Design the red emergency stop button on top of a robotic mower, struck by hand with up to 200 N. Datum: the switch's axis on the housing, x forward, z up.

- Switch stem: 6 mm square, top at z 50, a barb at z 44 to 46. It moves down 4 mm.
- Return spring: 11 mm outside, z 16 to 35, 8 N.
- Housing ribs across x −15 and 16, 26 and 44 mm wide, tops at z 12, take the blow.
- A post at x 51, 8.4 mm thick, with a 15 mm washer at z 19, guides the front and keeps the button on.
- A cover flap hinges at x −30, z 37. Open, its 2.4 mm thick cam fills a radius of 11.5 mm and must hold the button down; shut, it stays above z 33 there.
- Room: y ±23. Ahead of x 30 in the middle, and of x 18 at y ±20, a moving hood passes at z 29.

Sun and rain; 40,000 a year.

It must stay red in the sun and survive blows, so it is a hollow ASA moulding with walls of 2.2 mm, open below.

The raised head sits over the switch. A lower toe runs forward under the hood and ends in a tab with an 8.8 mm hole for the post, 0.5 mm below the washer.

Inside, a boss with a tapering 6.2 mm square socket grips the stem's barb, and its end face meets the spring. The rim stands at z 16. After 4 mm it lands on the ribs, so the blow bypasses the switch. If the rear rib took all 200 N, the pressure would be about 4 MPa. The front rib meets the rim at only two spots of about 6 mm² each: a blow at the front that put all 200 N there would press with about 17 MPa, still well under the 40 MPa or so at which ASA yields.

At the back a tongue, 3.6 mm wide, rises to z 33 with its tip at x −21.5. There the open flap's cam reaches down to z 29.3 and holds the button 3.7 mm down, just short of its stop.

The part in CadQuery (millimetres):

```python
"""Stop button.

The part is drawn about the switch's axis, but its heights count from the ground: z 212 here is the brief's z 0.
STOP_X, KEEPER_X and the tongue's tip count from the mower's rear axle, 62 behind the switch's axis.
"""

import math
import cadquery as cq

THIN = 2.5
FINE = 0.55
STOP_TONGUE = (40.5, 3.6, 245)  # tip, width, top
STOP_X = 62
STOP_SPRING = (228, 247)
STOP_Z = 228
KEEPER_X = 113


def around(points):
    """A closed outline from its right half."""
    return [*points, *[(x, -y) for x, y in points[::-1] if y]]


def outline(points, r, inset):
    wire = cq.Wire.makePolygon([cq.Vector(x, y, 0) for x, y in points], close=True)
    if inset:
        wire = wire.offset2D(-inset, "intersection")[0]
    return wire.fillet2D(r - inset, wire.Vertices())


def pad(wire, z0, z1, draft):
    """Extrudes an outline from z0 to z1. It narrows toward z1 by the draft."""
    return cq.Workplane("XY").add(wire).toPending().extrude(z1 - z0, taper=draft).translate((0, 0, z0))


def lean(z0, z1, draft):
    return abs(z1 - z0) * math.tan(math.radians(draft))


def above(x, z, slope):
    """The space above the plane through x, z that falls forward by slope degrees."""
    c, s = math.cos(math.radians(slope)), math.sin(math.radians(slope))
    plane = cq.Plane(origin=(x, 0, z), xDir=(c, 0, -s), normal=(s, 0, c))
    return cq.Workplane(plane).box(200, 200, 100, centered=(True, True, False))


def stop_form(inset):
    """The stop button's head and toe, about its plunger."""
    toe = pad(outline(around([(-4, -20), (14, -21), (43, 0)]), 5, inset), STOP_Z - inset, 246, 2).cut(
        above(10, 239 - inset, 11)
    )
    head = (
        pad(outline(around([(-16, -21.5), (5, -21.5), (27, 0)]), 7, inset), STOP_Z - inset, 275, 2)
        .cut(above(0, 267 - inset, 7))
        .faces(">Z")
        .edges()
        .fillet(4 - inset)
    )
    return head.union(toe)


keeper = (
    cq.Workplane("XY", origin=(KEEPER_X - STOP_X, 0, STOP_Z))
    .sketch()
    .push([(-6.5, 0)])
    .rect(29, 15)
    .reset()
    .vertices()
    .fillet(3)
    .finalize()
    .extrude(THIN, taper=2)
)
keeper = keeper.cut(cq.Workplane("XY", origin=(KEEPER_X - STOP_X, 0, STOP_Z)).circle(8.8 / 2).extrude(THIN))

tip, width, top = STOP_TONGUE
back = tip - STOP_X - lean(STOP_Z, top, FINE)
tongue = (
    cq.Workplane("XY", origin=((back - 14) / 2, 0, STOP_Z))
    .rect(-14 - back, width)
    .extrude(top - STOP_Z, taper=FINE)
)

plunger = (
    cq.Workplane("XZ")
    .polyline(
        [
            (0, STOP_SPRING[1]),
            (11.5 / 2 - lean(266, STOP_SPRING[1], 1), STOP_SPRING[1]),
            (11.5 / 2, 266),
            (0, 266),
        ]
    )
    .close()
    .revolve(360, (0, 0, 0), (0, 1, 0))
)
socket = cq.Workplane("XY", origin=(0, 0, STOP_SPRING[1])).rect(6.2, 6.2).extrude(262 - STOP_SPRING[1], taper=FINE)

button = (
    stop_form(0)
    .union(keeper)
    .union(tongue)
    .cut(stop_form(2.2))
    .union(plunger)
    .cut(socket)
    .cut(cq.Workplane("XY", origin=(0, 0, 262)).circle(4 / 2).extrude(2))
)

result = button
```
